- One of a facing pair that holds a small drawer shut and clicks when it is out far enough to load.
- Datum: the first of two 2.9 mm screws, 9 mm apart, on a flat seat in 6.4 mm bosses. The second screw lies further into the instrument.
- The drawer's rail runs parallel to the seat, 6.85 mm beyond it. The spring acts 34 mm from the first screw, toward the drawer's mouth.
- Notches in the rail are 1.5 mm deep, with a 45° flank on the inner side and a 15° ramp on the outer.
- At home the drawer rests on a fixed stop, and the springs must keep it pressed there.
- Pulling the drawer open should peak at 5 to 15 N for the pair.
- Saline and ethanol may splash it. Thousands of cycles.
- Yearly need: 2,000.

To press the drawer onto its stop, the nose must never reach the bottom of the notch. It sits 1.3 mm deep in the 1.5 mm notch and bears on the 45 degree flank, which turns its force into a pull toward home. The leaf falls to the nose at 50 degrees, so only the rounded nose, 2.5 mm in outer radius, touches the flank.

The steel is hard 301 stainless, 0.5 x 8 mm, which needs no plating against splashes. It is cut from strip and formed 2.4 mm further in than it sits.

With 31.2 mm free length from the screw head's edge the rate is about 1.6 N/mm. That gives 3.8 N in the notch and 5.9 N when lifted onto the rail. The stress is then 5.9 x 31.2 / 0.333 = 550 MPa, which hard 301 bears. The pull on the drawer also depends on friction, so it needs a test.

The tip rises at 22 degrees, clear of the notch's 15 degree ramp.

The model, in CadQuery:

```python
"""Detent spring, drawn as it sits in the notch; it is formed with its nose 2.4 mm further in."""

import math
import cadquery as cq
from cadquery import Vector

HOLDER_W = 22.4
FINE_DRAFT = 0.6
FLANK = 45
LEAF_T = 0.5
LEAF_PITCH = 9
LEAF_HOLE = 3.2
LEAF_ROOT = 5
DETENT_X, DETENT_Y, DETENT_Z, DETENT_W, DETENT_R = 18, -66, 4.6, 8, 2  # the roots lie behind the noses, so that a pull lifts the leaves
DETENT_NOSE, DETENT_BITE = -100, 1.3
tan = lambda degrees: math.tan(math.radians(degrees))


def leaf_line(reach, drop, fall, rise, tip, radius, slope=0):
    """A leaf's middle line in XZ: a root on z = 0, a slope, a fall to a nose that lies reach along and drop under the root, and a flared tip."""
    r, lean = radius + LEAF_T / 2, math.radians(rise - fall) / 2
    nose = Vector(reach, r + LEAF_T / 2 - drop) + Vector(math.sin(lean), -math.cos(lean)) * (r / math.cos(math.radians(rise + fall) / 2))
    root = Vector(LEAF_ROOT, LEAF_T / 2)
    knee = root + Vector(1, -tan(slope)) * ((nose - root).dot(Vector(tan(fall), 1)) / (tan(fall) - tan(slope)))
    return [Vector(-LEAF_PITCH - LEAF_ROOT, LEAF_T / 2), *[root] * bool(slope), knee, nose, nose + Vector(1, tan(rise)).normalized() * tip]


def leaf_outline(points, radius):
    """The closed outline of a leaf: up one side of its middle line and back down the other, with round bends."""
    outline = cq.Workplane("XZ").moveTo(points[0].x, points[0].y + LEAF_T / 2)
    for line in (points, points[::-1]):
        for before, corner, after in zip(line, line[1:], line[2:]):
            u, v = (corner - before).normalized(), (after - corner).normalized()
            setback = (radius + LEAF_T / 2) * math.tan(u.getAngle(v) / 2)
            side_u, side_v = Vector(-u.y, u.x) * (LEAF_T / 2), Vector(-v.y, v.x) * (LEAF_T / 2)
            start, end = corner - u * setback + side_u, corner + v * setback + side_v
            outline = outline.lineTo(start.x, start.y).tangentArcPoint((end.x, end.y), relative=False)
        # the square end of the strip
        for end in (line[-1] + side_v, line[-1] - side_v):
            outline = outline.lineTo(end.x, end.y)
    return outline.close()


DETENT_LINE = leaf_line(DETENT_Y - DETENT_NOSE, DETENT_X - HOLDER_W / 2 + DETENT_Z * tan(FINE_DRAFT) + DETENT_BITE, FLANK + 5, 22, 11, DETENT_R, slope=8)

strip = leaf_outline(DETENT_LINE, DETENT_R).extrude(DETENT_W / 2, both=True)
holes = cq.Workplane("XY").pushPoints([(0, 0), (-LEAF_PITCH, 0)]).circle(LEAF_HOLE / 2).extrude(1, both=True)

result = strip.cut(holes)
```
